A drone's arm folds down by hand about a level pin, and the pin must come out again when an arm is changed.

- Fork: 28 mm over its two cheeks, 15.8 mm between them, with reamed 4 H7 holes in line.
- Between the cheeks, the arm's end turns through 90° on two greased bronze bushes of 4 mm bore, each 6.8 mm long, with their middles 8.8 mm apart.
- In flight the arm also bears on a fixed stop 15.3 mm above the pin. The motor is 284 mm out and lifts with 36 N, which puts about 670 N on the pin. Slack at the pin shows at the motor, enlarged by 284/15.3.
- A deck lies 5.5 mm below the pin's axis on both sides of the fork.
- Outdoors, wet grass, -15 to 50 °C.
- 800 a year.

Slack decides the diameter: every 0.01 mm here is 0.19 mm at the motor. The pin is 3.99 mm, a close running fit in the 4 H7 holes that can still be pushed out by hand.

Shear is no issue: in double shear 670 N gives 670 / (2 × 12.5) = 27 MPa. Bending loads the pin far more. The cheeks' middles are 21.9 mm apart and the bushes' 8.8 mm, so each half of the load has a lever of 6.55 mm, and the stress is 335 × 6.55 / 6.24 = 350 MPa. Annealed 420 stainless yields at about that. The pin is therefore turned from 420, hardened and tempered to about 50 HRC, where it yields above 1000 MPa, and then ground on its diameter. The hardness also serves against wear, and the stainless steel against rust.

One end has a head 7 mm across and 1.2 mm thick. The other has a 3.2 mm groove for a standard snap-on clip, so the arm comes off without pressing anything. Head and clip both stay inside the 5.5 mm to the deck. The groove starts 28.4 mm from the head, which leaves the fork 0.4 mm of end play and does not pinch its cheeks. A 0.4 mm chamfer on the tip leads the pin through the bushes.

CAD program (build123d, mm):

```python
"""Arm pivot pin."""

from build123d import *

PIN_D = 4
CLIP_PLAY = 0.4
PIVOT_PLAY = 0.01  # a pivot pin sits H7/g6 in its fork, so that the locked arm does not rock
CLEVIS_W = 28


def outline(points, radius=0.0, plane=Plane.XY):
    """A polygon with rounded corners, as a sketch."""
    area = sum(a[0] * b[1] - a[1] * b[0] for a, b in zip(points, points[1:] + points[:1]))
    with BuildSketch(plane) as sketch:
        Polygon(*(points if area > 0 else points[::-1]), align=None)
        if radius:
            fillet(sketch.vertices(), radius)
    return sketch.sketch


def turned(points):
    """A solid of revolution about z from (diameter, z) points."""
    with BuildPart() as part:
        revolve(outline([(d / 2, z) for d, z in points], plane=Plane.XZ), Axis.Z)
    return part.part


grip = CLEVIS_W

d, groove = PIN_D - PIVOT_PLAY, grip + CLIP_PLAY

result = turned([(0, -1.2), (6.4, -1.2), (7, -0.9), (7, 0), (d, 0), (d, groove), (3.2, groove), (3.2, groove + 0.65), (d, groove + 0.65), (d, groove + 1.6), (d - 0.8, groove + 2), (0, groove + 2)])
```
